We need the hollow link between the fourth joint and the wrist of a sealed robot arm. Measure from the centre of its root face, z = 0; the wrist's face lies at z = 177 mm.

At the root a joint flange enters with a spigot of 71.9 mm, 3 mm high. It has eight M4 threads on a 108 mm circle, the first at 22.5°, and carries its own O-ring. The wrist has an 82 mm recess and twelve M4 threads on a 99 mm circle, the first at 15°; it brings no seal. All screws go in from the link's side.

Two 30 mm motors, 31 mm between axes, reach in from the wrist as far as z = 72, with wires and an air hose behind them. Worst loads are 140 N m of bending and 54 N m of twist. The outside meets peroxide vapour and gloves. Volume: 200 a year.

The motors are 61 mm across together, so the bore is 66 mm and runs straight through, which allows one plain core. I cast it in A356 in sand and mill only the flanges and registers.

Outside, the body narrows to about 74 mm, leaving a wall of about 4 mm. Bending there gives 140,000 / 14,600 mm³ ≈ 10 MPa, so casting sets the wall, not strength.

The flanges are 10 mm thick, 124 mm across at the root and 110 mm at the wrist. Their backs are milled flat down to 48 and 45 mm radius, so the M4 heads sit square beside the body. A 72 mm bore, 4 mm deep, takes the joint's spigot; an 82 mm spigot, 3 mm high, centres the wrist.

Since the wrist brings no seal, the O-ring groove is here, at 43 mm radius, between spigot and screws. The flange rims are broken by 0.5 mm. The milled screw seats also leave a step about 2 mm high round the body at each end. Its edge would be sharp where a glove can reach it, so both edges are broken by 0.5 mm too.

The part in CadQuery (millimetres):

```python
"""Forearm. Here z = 0 lies 104 mm before the root face, so the root face is at z = 104 and the wrist's face at z = 281."""

import cadquery as cq

LEAD_IN = 0.5
EDGE_BREAK = 0.5  # on the milled edges that a glove or a wipe meets
LINK_PLAY = 0.05
GROOVE_WIDTH = 3
O_RING_DEPTH = 1.5
J4_RING = (97, 104)
FOREARM_ROOT, FOREARM_END, FOREARM_FLANGE = J4_RING[1], 281, 10
ROOT_R, END_R, FOREARM_BORE, ROOT_PILOT, WRIST_PILOT = 62, 55, 66, 72, 82
ROOT_SEAT_R, END_SEAT_R, FOREARM_GROOVE = 48, 45, 43
ROOT_STEP, END_STEP = 2.42 - EDGE_BREAK, 2.17 - EDGE_BREAK  # from the milled screw seats to the breaks on the steps round the body


def outline(points):
    """A sketch through points; a third number rounds that corner."""
    corners = [p[:2] for p in points]
    sketch = cq.Sketch().polygon(corners + corners[:1])
    for x, y, r in [p for p in points if len(p) > 2]:
        sketch = sketch.reset().vertices(cq.selectors.NearestToPointSelector((x, y, 0))).fillet(r)
    return sketch.reset()


def turn(profile):
    """Revolves a profile (r, z) about the z axis."""
    return cq.Workplane("XZ").placeSketch(outline(profile)).revolve(360, (0, 0, 0), (0, 1, 0))


a, b, pilot = FOREARM_ROOT + FOREARM_FLANGE, FOREARM_END - FOREARM_FLANGE, WRIST_PILOT / 2 - LINK_PLAY

forearm_blank = turn([
    (0, FOREARM_ROOT - 2), (ROOT_R, FOREARM_ROOT - 2), (ROOT_R, a + 1.2, 2), (39, a + 3.2, 8), (37, a + 50, 300),
    (40, b - 2.5, 5), (END_R, b - 1.5, 2), (END_R, FOREARM_END + 5), (0, FOREARM_END + 5),
])
machined = turn([
    (FOREARM_BORE / 2, FOREARM_ROOT), (70, FOREARM_ROOT), (70, a), (ROOT_SEAT_R, a), (ROOT_SEAT_R, a + ROOT_STEP),
    (ROOT_SEAT_R - 2, a + ROOT_STEP + 2), (END_SEAT_R - 2, b - END_STEP - 2), (END_SEAT_R, b - END_STEP),
    (END_SEAT_R, b), (70, b), (70, FOREARM_END), (pilot, FOREARM_END), (pilot, FOREARM_END + 3 - LEAD_IN),
    (pilot - LEAD_IN, FOREARM_END + 3), (FOREARM_BORE / 2, FOREARM_END + 3),
])

# The outer rims of the flanges' faces; the blank's rounding makes the inner two slightly smaller than the flanges
forearm = (
    forearm_blank.intersect(machined)
    .edges("%CIRCLE")
    .filter(lambda e: e.radius() > 50 and any(abs(e.Center().z - z) < 0.01 for z in (FOREARM_ROOT, a, b, FOREARM_END)))
    .chamfer(EDGE_BREAK)
)

# The seal's groove in the end face
groove = (
    cq.Workplane("XY", origin=(0, 0, FOREARM_END))
    .circle(FOREARM_GROOVE + GROOVE_WIDTH / 2)
    .circle(FOREARM_GROOVE - GROOVE_WIDTH / 2)
    .extrude(-O_RING_DEPTH)
)

root_bore = turn([
    (0, FOREARM_ROOT), (ROOT_PILOT / 2 + LEAD_IN, FOREARM_ROOT), (ROOT_PILOT / 2, FOREARM_ROOT + LEAD_IN),
    (ROOT_PILOT / 2, FOREARM_ROOT + 4), (0, FOREARM_ROOT + 4),
])
root_holes = (
    cq.Workplane("XY", origin=(0, 0, FOREARM_ROOT))
    .polarArray(54, 22.5, 360, 8)
    .circle(4.5 / 2)
    .extrude(FOREARM_FLANGE)
)
end_holes = (
    cq.Workplane("XY", origin=(0, 0, FOREARM_END))
    .polarArray(49.5, 15, 360, 12)
    .circle(4.5 / 2)
    .extrude(-FOREARM_FLANGE)
)

result = forearm.cut(groove).cut(root_bore).cut(root_holes).cut(end_holes)
```
